The carrier is the moving end of a crawler's camera lift: it holds a lamp housing and camera of 3.8 kg together, rests on the deck when folded, and also takes the carrying bail, from which the 17.6 kg crawler hangs. From the lower link axis on the centreline, the second link axis lies 24 mm aft and 24 mm up, both on 8 mm pins 64 mm long with clips 30 mm either side of centre; lower links occupy 11 to 16 mm from centre, upper links 24 to 30 mm, and a strut eye 32 mm wide sits on the upper pin. The deck is 11 mm below the datum, the housing's foot 1 mm above it with M4 threads 70 and 86 mm forward and 24 mm each side, the housing's flanks are recessed to 40 mm from centre between 77 and 100 mm forward, and the bail turns 85 mm forward and 13 mm up, its eyes starting 51 mm from centre; 120 a year work under water.

Two pivots, a housing seat and a bail must stay in line, so the carrier is one milled piece of 6061-T6, anodised.

- Its 12 mm plate exactly fills the height between deck and housing foot. Folded, the weight rests on the deck. Housing and camera together have their centre of mass ahead of the plate's front edge, though, so the links and pins still hold them against tipping.
- Two 6 mm cheeks stand 17 to 23 mm from centre. That leaves 1 mm to the links on either side for their bush flanges.
- Round the lower pin the cheeks extend to 30 mm, so both pins can have the same length and clips.
- Posts 10 mm thick and 21 mm long rise beside the housing and are threaded M6 for the bail's shoulder screws. Each carries about 86 N when the crawler hangs.
- The plate is 101 mm wide at the posts and narrows to 60 mm at the links. A 26 x 40 mm window saves weight.
- Countersunk screws from below keep the underside flat on the deck.

The part in build123d (millimetres):

```python
"""Carrier."""

import math
from build123d import *

CLEAR = {2: 2.4, 2.5: 2.9, 3: 3.4, 4: 4.5, 5: 5.5, 6: 6.6, 8: 9}


def paired(*points):
    """Each point, and its image across the second coordinate."""
    return [(a, s * b) for a, b in points for s in (-1, 1)]


def symmetric(half):
    """A whole outline from the half whose first coordinate is positive."""
    return [*half, *[(-p[0], *p[1:]) for p in reversed(half)]]


HULL_Z = 146
HULL_HALF = 46
DECK_T = 2
LIFT_X = 492
LIFT_Z = 159
LINK_LENGTH = 204
PIVOT_STEP = 24
PIN_D = 8
LINK_R = 8
CHEEK_Y = (17, 23)
UPPER_LINK_Y = (24, 30)
TOE_X = -12
CARRIER_X = LIFT_X - LINK_LENGTH
BAIL_PIVOT, BAIL_POST_X, BAIL_POST_Y = (-85, 13), (-99, -78), (40.5, 50.5)
LAMP_X, PAN_Z = 160, 212
LAMP_OUTLINE = symmetric([(50, -52, 12), (50, 38, 6), (22, 71, 8)])
LAMP_PLATE_END = 23
FOOT_SCREWS = paired((42, 24), (58, 24))
CUT = Mode.SUBTRACT
WAYS = {"+x": (0, 90, 0), "-x": (0, -90, 0), "+y": (-90, 0, 0), "-y": (90, 0, 0), "+z": (0, 0, 0), "-z": (180, 0, 0)}


def point(axis, level, a, b):
    return {"x": (level, a, b), "y": (a, level, b), "z": (a, b, level)}[axis]


def spot(way, level, a=0, b=0):
    """A place on the face at that level, with its z pointing out of the face."""
    return Pos(point(way[1], level, a, b)) * Rot(*WAYS[way])


def spots(way, level, points):
    return [spot(way, level, a, b) for a, b in points]


def outline(corners):
    """A sketch through corners (a, b); a third number rounds the corner, or chamfers it if negative."""
    points, edges, ends = [Vector(*c[:2]) for c in corners], [], []
    for k, (p, c) in enumerate(zip(points, corners)):
        size, back, on = c[2] if len(c) > 2 else 0, (points[k - 1] - p).normalized(), (points[(k + 1) % len(points)] - p).normalized()
        half = math.radians(back.get_angle(on)) / 2
        step = size / math.tan(half) if size > 0 else -size
        ends.append((p + back * step, p + on * step))
        if size > 0:
            edges.append(Edge.make_three_point_arc(ends[-1][0], p + (back + on).normalized() * (size / math.sin(half) - size), ends[-1][1]))
        elif size:
            edges.append(Edge.make_line(*ends[-1]))
    edges += [Edge.make_line(ends[k - 1][1], ends[k][0]) for k in range(len(ends))]
    face = Face(Wire(edges))
    return Sketch([face if face.normal_at().Z > 0 else -face])


def rect(a0, a1, b0, b1, r=0):
    return outline([(a0, b0, r), (a1, b0, r), (a1, b1, r), (a0, b1, r)])


def plane(axis, level):
    return {"x": Plane.YZ.offset(level), "y": Plane.XZ.offset(-level), "z": Plane.XY.offset(level)}[axis]


def prism(axis, start, end, sketch, mode=Mode.ADD):
    """Extrudes a sketch along an axis; its coordinates are the other two, in the order x, y, z."""
    return extrude(plane(axis, start) * sketch, abs(end - start), dir=point(axis, end - start, 0, 0), mode=mode)


def holes(places, wall):
    """Cuts a round hole at each place; its wall (radius, z) runs from the bottom to the mouth."""
    tool = Solid.revolve((Plane.XZ * outline([(0, wall[0][1]), *wall, (0, wall[-1][1])])).faces()[0], 360, Axis.Z)
    with Locations(*places):
        add(tool, mode=CUT)


def drilled(places, d, depth, lead_in=0.0):
    mouth = [(d / 2, -lead_in), (d / 2 + lead_in, 0)] if lead_in else [(d / 2, 0)]
    holes(places, [(d / 2, -depth), *mouth])


def countersunk(places, m, depth):
    drilled(places, CLEAR[m], depth, 1.12 * m - CLEAR[m] / 2)


def flanks(points, half=HULL_HALF):
    return spots("-y", -half, points) + spots("+y", half, points)


DECK_Z = HULL_Z + DECK_T - LIFT_Z
PIVOTS = [(0, 0), (PIVOT_STEP, PIVOT_STEP)]


def pivot_cheeks(front, foot, rear, ledge):
    """The two ears that hold a pair of lift pins."""
    ear = [(front, foot), (front, 7, 3), (PIVOT_STEP - LINK_R - 2, 7, 3.2), (PIVOT_STEP - LINK_R, PIVOT_STEP + LINK_R, 7.5), (PIVOT_STEP + LINK_R, PIVOT_STEP + LINK_R, 7.5), *rear]
    for side in (-1, 1):
        prism("y", side * CHEEK_Y[0], side * CHEEK_Y[1], outline(ear))
        prism("y", side * CHEEK_Y[1], side * UPPER_LINK_Y[1], outline([(front, foot), (front, 7, 3), (9, 7), *ledge]))
    drilled(flanks(PIVOTS[:1], UPPER_LINK_Y[1]), PIN_D, UPPER_LINK_Y[1], 0.4)
    drilled(flanks(PIVOTS[1:], CHEEK_Y[1]), PIN_D, CHEEK_Y[1], 0.4)


front, (px, pz), seat = LAMP_X + LAMP_PLATE_END + 2 - CARRIER_X, BAIL_PIVOT, PAN_Z + LAMP_OUTLINE[0][1] - LIFT_Z
half = [(front, BAIL_POST_Y[1], 3), (BAIL_POST_X[1], BAIL_POST_Y[1]), (BAIL_POST_X[1] + 20, UPPER_LINK_Y[1], 6), (TOE_X, UPPER_LINK_Y[1])]
with BuildPart() as p:
    prism("z", DECK_Z, seat, outline([*half, *[(c[0], -c[1], *c[2:]) for c in reversed(half)]]))
    pivot_cheeks(TOE_X, DECK_Z, [(PIVOT_STEP + LINK_R, DECK_Z)], [(12, 4), (12, DECK_Z)])
    prism("z", DECK_Z, seat, rect(TOE_X, TOE_X + 4, -CHEEK_Y[0], CHEEK_Y[0]) - rect(TOE_X, TOE_X + 12, -CHEEK_Y[0], CHEEK_Y[0], 3.2))
    for side in (-1, 1):
        prism("y", side * BAIL_POST_Y[0], side * BAIL_POST_Y[1], outline([(BAIL_POST_X[0], seat), (BAIL_POST_X[0], pz + 15), (BAIL_POST_X[1] - 4, pz + 15), (BAIL_POST_X[1], pz + 8), (BAIL_POST_X[1], seat)]))
    drilled(flanks([BAIL_PIVOT], BAIL_POST_Y[1]), 6, BAIL_POST_Y[1] - BAIL_POST_Y[0])
    prism("z", DECK_Z, seat, rect(-46, TOE_X - 8, -20, 20, 6), CUT)
    countersunk(spots("-z", DECK_Z, [(LAMP_X + x - CARRIER_X, y) for x, y in FOOT_SCREWS]), 4, seat - DECK_Z)

result = p.part
```
